- Carries a robot arm's claw on the horn of the wrist-roll servo.
- Datum: the horn's front face and the roll axis; x points forward, z up.
- Horn: 20 mm across, 2.5 mm thick, four M3 threads on a 14 mm circle. A centre screw head 5.7 mm wide stands 1.65 mm proud of the face.
- Claw plate: 2 mm thick, its upper face in the plane of the roll axis (z = 0), its rear edge at x = 4 mm. It has two holes for M2.5 bolts at x = 9 mm, y = ±5 mm.
- Loads: 11 N up or down at the fingertips, 110 mm ahead of the horn, when the claw is driven against the desk; 1.96 N·m about the roll axis at stall.
- Quantity and place: 2,000 a year, dry classrooms.

The horn's face and the claw plate stand at right angles, only 4 mm apart. A bent tab would put its radius where the plate has to start, so the flange is milled from 6061-T6 square bar: a 20 mm disc with a tongue.

The disc is 2.5 mm thick, so an M3 × 5 screw fills the horn's 2.5 mm of thread. The two screws sit above and below the tongue, where a key reaches them. A recess 6.5 mm wide and 1.8 mm deep clears the centre screw's head.

The tongue is 3 mm thick, runs to x = 13 mm, and has its underside on the roll axis, where the claw plate's upper face belongs. At the bolt holes about 14 mm of width remain. If the tongue carried everything alone, 11 N × 100 mm over 14 × 3²/6 = 21 mm³ gives about 52 MPa, well under the alloy's yield.

CAD program (CadQuery, mm):

```python
"""Claw flange."""

import cadquery as cq

CLEAR = {2: 2.2, 2.5: 2.7, 3: 3.3, 4: 4.4}
HORN_D = 20
HORN_R = 7
FLANGE_T, TONGUE_T, TONGUE_END, FLANGE_RELIEF = 2.5, 3, 13, (6.5, 1.8)
TONGUE_HOLES = [(9, -5), (9, 5)]

flange = (
    cq.Workplane("YZ")
    .circle(HORN_D / 2)
    .pushPoints([(0, HORN_R), (0, -HORN_R)])
    .circle(CLEAR[3] / 2)
    .extrude(FLANGE_T)
)

tongue = (
    cq.Workplane("YZ")
    .workplane(offset=FLANGE_T)
    .circle(HORN_D / 2)
    .extrude(TONGUE_END - FLANGE_T)
    .intersect(
        cq.Workplane("XY").box(TONGUE_END, HORN_D + 1, TONGUE_T, centered=(False, True, False))
    )
)

# room for the horn's centre screw
relief = cq.Workplane("YZ").circle(FLANGE_RELIEF[0] / 2).extrude(FLANGE_RELIEF[1])

tongue_holes = (
    cq.Workplane("XY").pushPoints(TONGUE_HOLES).circle(CLEAR[2.5] / 2).extrude(TONGUE_T)
)

result = flange.union(tongue).cut(relief).cut(tongue_holes)
```
